Eight equal links form the two-stage scissor lift of a tote-carrying robot, 8,000 a year, and any link must fit any place. Each has three pivots in line, at -170, 0 and 170 mm, that take either a flanged bush, 14 mm outside with an 8 mm barrel, or a pressed pin seat of 14.025 mm; some centre pins also have a flange with two M5 screws, 16 mm either side of the middle along the link, and cable clips need M4 threads at ±85 mm. With the lift down, a link sees 53 N m in its own plane at the middle pivot, 2.1 kN along its length, and up to 29 N m sideways from the overhung neighbour, 1.1 mm away.

Interchangeable links call for one flat profile with every hole in it, so I laser-cut them all alike and ream the three pivots in one jig. Equal spacing then comes from the jig, and the scissor doesn't bind. The laser only marks the M4 and M5 holes, which are then drilled and tapped: cores of 3.3 and 4.2 mm are too narrow to cut cleanly through 8 mm of steel.

The thickness is 8 mm, the length of the bush's barrel. The width is 30 mm, which leaves 8 mm of steel on each side of a 14 mm bore. At the middle bore:

- in-plane bending: 53,000 / 1,078 mm³ = 49 MPa;
- thrust: 2,100 / 128 mm² = 16 MPa;
- sideways bending, if one half took it all: 29,000 / (16 x 8² / 6) = 170 MPa.

Together that is about 235 MPa. It would leave S235 no margin, so the links are S355. The ends are round and nothing stands out from the faces, because the next link passes 1.1 mm away. Zinc plating protects them; it goes on before the reaming, because a layer of 8 µm would take 16 µm off a finished bore and spoil its fits.

CAD program (OpenSCAD, mm):

```openscad
// Scissor link.

$fn = 96;

SIDES = [1, -1];  // left and right
LEAD_IN = 0.5;
LINK_L = 340;
LINK_W = 30;
LINK_T = 8;
LINK_BORE = 14;
CENTRE_SCREW_R = 16;
CENTRE_SCREWS = [0, 180];  // angles
eps = 0.01;

module hole(d, depth) {
    translate([0, 0, -eps])
        cylinder(d = d, h = depth + 2 * eps);
}

// Reamed or bored hole with a lead-in.
module seat(d, depth) {
    hole(d, depth);
    translate([0, 0, -eps])
        cylinder(d1 = d + 2 * (LEAD_IN + eps), d2 = d - 2 * eps, h = LEAD_IN + 2 * eps);
}

module link() {
    difference() {
        linear_extrude(LINK_T)
            hull()
                for (s = SIDES)
                    translate([s * LINK_L / 2, 0])
                        circle(d = LINK_W);

        for (x = [-LINK_L / 2, 0, LINK_L / 2])
            translate([x, 0, 0])
                seat(LINK_BORE, LINK_T);

        // for cable clips
        for (s = SIDES)
            translate([s * LINK_L / 4, 0, 0])
                hole(4, LINK_T);

        for (a = CENTRE_SCREWS)
            rotate([0, 0, a])
                translate([CENTRE_SCREW_R, 0, 0])
                    hole(5, LINK_T);
    }
}

link();
```
